One of two posts that carry the cross beam of a benchtop robot; this is the right-hand one, seen from the front, 300 a year. Datum is its foot, at the middle of the face toward the machine; x points forward, z up.

- The base's side lies against this face up to z = 74, with T-slots at z = 15.5 and 65.5.
- The beam's end meets the same face from z = 338 to 402, x = −24 to +13; from z = 395.5 up it reaches back to x = −32.5. Its position must return after dismantling.
- Two leads, 4.5 and 3 mm thick, come from the base at z = 39 and leave to the rear at z = 320. They should be protected between.
- A pendant hangs outside on two pegs at x = ±22, z = 275.
- A thin cover lands on the front, z = 341 to 391.
- A buffer that stops the head sits on the face toward the machine at x = 22, z = 397, held by an M4 screw from outside.
- A cap closes the top with two M3 screws at x = ±28.5.

The two posts share a sideways push of 63 N, and the head adds 70 N, 108 mm forward. Sway at the beam should stay below 0.05 mm.

Stiffness and a cable way in one piece suggest a hollow section, and a constant one suits extrusion. I take 6063, 65 x 25 mm and 402 mm long, with a 24 x 15 mm core for the leads. The solid 20.5 mm either side of the core takes the foot screws, the peg threads and the front cover's threads.

Sideways, I = (65 x 25³ − 24 x 15³)/12 = 77,900 mm⁴. Over the free 264 mm, half of 63 N moves the top 0.009 mm with both ends rigid, and four times that if the beam joint only hinged. Both are inside the limit. Forward, I = (25 x 65³ − 15 x 24³)/12 = 555,000 mm⁴, and the head's 70 N x 108 mm = 7,560 N mm leans the top 0.007 mm even if one post takes it all.

Four M5 screws hold the foot at the T-slots. Most of the beam's M4 screws have their heads inside the core, against the 5 mm inner wall. Two 4 mm dowel holes at the foot and two at the beam bring everything back to its place. An 18 mm hole lets the leads in, and an 11 mm one lets them out.

CAD program (build123d, mm):

```python
"""Right column, in the machine's coordinates: the datum at its foot is (149, 195, 20), and y points away from the machine."""

from build123d import *

def grid(first, second):
    return [(a, b) for a in first for b in second]


def pair(middle, half):
    return (middle - half, middle + half)


PITCH = {3: 0.5, 4: 0.7, 5: 0.8, 6: 1, 8: 1.25}
CLEAR = {3: 3.4, 4: 4.5, 5: 5.5, 6: 6.6, 8: 9}
COUNTERBORE = {3: 6.5, 4: 7.5, 5: 9}
BASE_HALF = 195
BASE_Z = 20
SIDE_SLOTS_Z = (35.5, 85.5)
COLUMN_X, COLUMN_W, COLUMN_T, COLUMN_TOP = 149, 65, 25, 422
COLUMN_REAR, COLUMN_FRONT = pair(COLUMN_X, COLUMN_W / 2)
COLUMN_MIDDLE, COLUMN_OUT = BASE_HALF + COLUMN_T / 2, BASE_HALF + COLUMN_T
COLUMN_ROOM, COLUMN_WALL = 24, 5
COLUMN_LINES = pair(COLUMN_X, 22)
FOOT_SCREWS, FOOT_SINK = grid(COLUMN_LINES, SIDE_SLOTS_Z), 8
FOOT_DOWELS, BEAM_DOWELS = list(zip(pair(COLUMN_X, 27.5), (47, 74))), [(COLUMN_X, 366), (133.5, 418)]
FRAME_DOWEL_SLIP = 4.02
FRAME_DOWEL_OUT = 5
DUCT_D, DUCT_LOW_Z, DUCT_HIGH, DUCT_HIGH_SIZE, DUCT_HIGH_R = 18, 59, (148, 407.5), (19, 11), 3  # cable holes
TOP_SCREW_Z = 417
BEAM_SHORT_SCREWS, BEAM_LONG_SCREW = grid(pair(COLUMN_X, 7), (363, TOP_SCREW_Z)), (COLUMN_LINES[0], TOP_SCREW_Z)
X_BUMPER = (COLUMN_LINES[1], TOP_SCREW_Z)
FASCIA_SCREW_Y, FASCIA_SCREWS_Z = 212, (376, 401)
SIDE_DUCT_Z = 340
SIDE_DUCT_D = 11
EJECTOR_Z = 405
EJECTOR_SCREWS = pair(0, 5.5)
SHELF_SCREWS = grid(COLUMN_LINES, [358])
PENDANT_HOOKS = grid(COLUMN_LINES, [295])
WAYS = {"+x": (1, 0, 0), "-x": (-1, 0, 0), "+y": (0, 1, 0), "-y": (0, -1, 0), "+z": (0, 0, 1), "-z": (0, 0, -1)}
DOWN = (Align.CENTER, Align.CENTER, Align.MAX)
CUT = Mode.SUBTRACT


def at(point, z, x=None):
    """A place at a point, with its own z and x along the ways named."""
    return Plane(point, x_dir=WAYS.get(x, x), z_dir=WAYS.get(z, z)).location


def on(way, level, spots):
    """Places on a face that looks along way; a spot gives the two other coordinates, in the order x, y, z."""
    k = "xyz".index(way[1])
    return [at((*spot[:k], level, *spot[k:]), way) for spot in spots]


def outward(side):
    return "+y" if side > 0 else "-y"


def across(y):
    """The x-z sketch plane at y."""
    return Plane.XZ.offset(-y)


def patch(us, vs, radius=0, mode=Mode.ADD):
    with Locations((sum(us) / 2, sum(vs) / 2)):
        if radius:
            RectangleRounded(abs(us[1] - us[0]), abs(vs[1] - vs[0]), radius, mode=mode)
        else:
            Rectangle(abs(us[1] - us[0]), abs(vs[1] - vs[0]), mode=mode)


def holes(places, d, depth):
    with Locations(*places):
        Cylinder(d / 2, depth, align=DOWN, mode=CUT)


def tapped(places, m, depth):
    """Blind threads; the tap drill goes two pitches deeper."""
    holes(places, m, depth)
    holes(places, m - PITCH[m], depth + 2 * PITCH[m])


def reamed(places, d, depth):
    """Reamed holes, here 4.02 wide so that 4 mm dowels slip in; the drill goes deeper than the reamer."""
    holes(places, d, depth)
    holes(places, round(d - 0.2, 1), depth + 1.5)


def counterbored(places, m, depth, sink):
    holes(places, CLEAR[m], depth)
    holes(places, COUNTERBORE[m], sink)


def about(places, spots):
    return [(x + u, y + v) for x, y in places for u, v in spots]


COLUMN_CAP_SCREWS = grid(pair(0, 28.5), [0])
side = 1

inner, outer, way = side * BASE_HALF, side * COLUMN_OUT, outward(side)
with BuildPart() as post:
    with BuildSketch(Plane.XY.offset(BASE_Z)):
        patch((COLUMN_REAR, COLUMN_FRONT), (inner, outer), 2)
        patch(pair(COLUMN_X, COLUMN_ROOM / 2), (inner + side * COLUMN_WALL, outer - side * COLUMN_WALL), 1, CUT)
        for x in COLUMN_LINES:
            patch(pair(x, 1), pair(inner, 1.5), mode=CUT)
    extrude(amount=COLUMN_TOP - BASE_Z)
    counterbored(on(way, outer, FOOT_SCREWS), 5, COLUMN_T, FOOT_SINK)
    counterbored(on(way, outer, BEAM_SHORT_SCREWS), 4, COLUMN_T, COLUMN_T - COLUMN_WALL)
    counterbored(on(way, outer, [BEAM_LONG_SCREW, X_BUMPER]), 4, COLUMN_T, 4)
    tapped(on("+x", COLUMN_FRONT, grid([side * FASCIA_SCREW_Y], FASCIA_SCREWS_Z)), 3, 8)
    tapped(on("+z", COLUMN_TOP, about([(COLUMN_X, side * COLUMN_MIDDLE)], COLUMN_CAP_SCREWS)), 3, 7)
    holes(on(outward(-side), inner, [(COLUMN_X, DUCT_LOW_Z)]), DUCT_D, COLUMN_WALL)
    reamed(on(outward(-side), inner, FOOT_DOWELS + BEAM_DOWELS), FRAME_DOWEL_SLIP, FRAME_DOWEL_OUT + 2)
    holes(on("-x", COLUMN_REAR, [(side * COLUMN_MIDDLE, SIDE_DUCT_Z)]), SIDE_DUCT_D, COLUMN_W / 2)
    if side < 0:
        with BuildSketch(across(inner)), Locations(DUCT_HIGH):
            RectangleRounded(*DUCT_HIGH_SIZE, DUCT_HIGH_R)
        extrude(amount=COLUMN_WALL, mode=CUT)
        tapped(on("-x", COLUMN_REAR, [(-COLUMN_MIDDLE, EJECTOR_Z + z) for z in EJECTOR_SCREWS]), 3, 7)
        tapped(on(way, outer, SHELF_SCREWS), 4, 10)
    else:
        tapped(on(way, outer, PENDANT_HOOKS), 4, 10)

result = post.part
```
